- Holds the gearmotor that swings a reception robot's arm through a toothed belt, and lets the belt be tightened.
- Datum: motor axis at the motor's front face; x to the robot's rear, y up, z forward out of the motor.
- Motor: 42 mm across, 22 mm pilot standing 2 mm proud, four M4 threads on a 35 mm circle at 45°.
- Carrier block: its face is flush with the motor's (z = 0) and begins 26.5 mm above the axis. It has M6 threads at x −21.5 and 4.5, y 37.5.
- A fixed plate lies overhead at y 51.5.
- Belt pulley: 47 mm across, on the motor shaft, starting at z 10. The belt runs up to an equal pulley at x −22, y 97.5, so it leans 13° to the robot's front and passes on both sides of the M6 threads.
- The motor must shift at least 2.5 mm up and down, then lock.
- Load: belt pull up to 500 N, upward at z 18; torque 8 N m.
- 200 a year.

Motor face and carrier face are flush, so a flat plate can bolt to both and no bend is needed. I laser-cut it from 4 mm S235 and zinc-plate it.

The belt pulls 18 mm ahead of the plate: 500 × 18 = 9,000 N mm. The weakest line runs through the two slots, where 42.3 mm of the 55.5 mm width remains. That gives 9,000/113 = 80 MPa, about a third of yield. A thicker plate would eat into the room before the pulley: 4 mm of plate and 4 mm of M4 screw head already leave only 2 mm.

The M6 screws pass through upright slots that allow 3 mm each way. They sit above the pulley between the belt's runs, so a key reaches them with the belt on. The top edge stops at y 48, which leaves 0.5 mm under the fixed plate with the motor fully raised. A 22.2 mm hole centres the motor on its pilot.

The part in CadQuery (millimetres):

```python
"""Motor bracket. About the motor's face. It goes up to take the belt, and down to tighten it; its two screws are reached above the pulley."""

import math
import cadquery as cq

SHOULDER_Z = 1268
PLATE_Z = 1222
BELT_CENTRES = 100
MOTOR_Y = 22
MOTOR_PCD = 35
MOTOR_PILOT = 22
MOTOR_SHEET = 4
MOTOR_Z = SHOULDER_Z - math.sqrt(BELT_CENTRES ** 2 - MOTOR_Y ** 2)
HANGER_Y = 13.5
TENSION_SCREWS, TENSION_Z, TENSION = 26, 1208, 3  # two M6 between the belt's spans, in slots that let the motor go so far up and down
CLEARANCE = {2.5: 2.9, 3: 3.4, 4: 4.5, 5: 5.5, 6: 6.6}

slots = [(HANGER_Y + way * TENSION_SCREWS / 2 - MOTOR_Y, TENSION_Z - MOTOR_Z) for way in (-1, 1)]
low, high = cq.Vector(slots[0][0] - 10, -24), cq.Vector(24, PLATE_Z - MOTOR_Z - TENSION - 0.5)
middle = (low + high) / 2

bracket = (
    cq.Workplane("XY")
    .moveTo(middle.x, middle.y)
    .rect(high.x - low.x, high.y - low.y)
    .extrude(MOTOR_SHEET)
    .edges("|Z")
    .fillet(4)
    .faces(">Z")
    .workplane(origin=(0, 0, 0))
    .hole(MOTOR_PILOT + 0.2)
    .polarArray(MOTOR_PCD / 2, 45, 360, 4)
    .hole(CLEARANCE[4])
    .pushPoints(slots)
    .slot2D(2 * TENSION + CLEARANCE[6], CLEARANCE[6], 90)
    .cutThruAll()
)

result = bracket
```
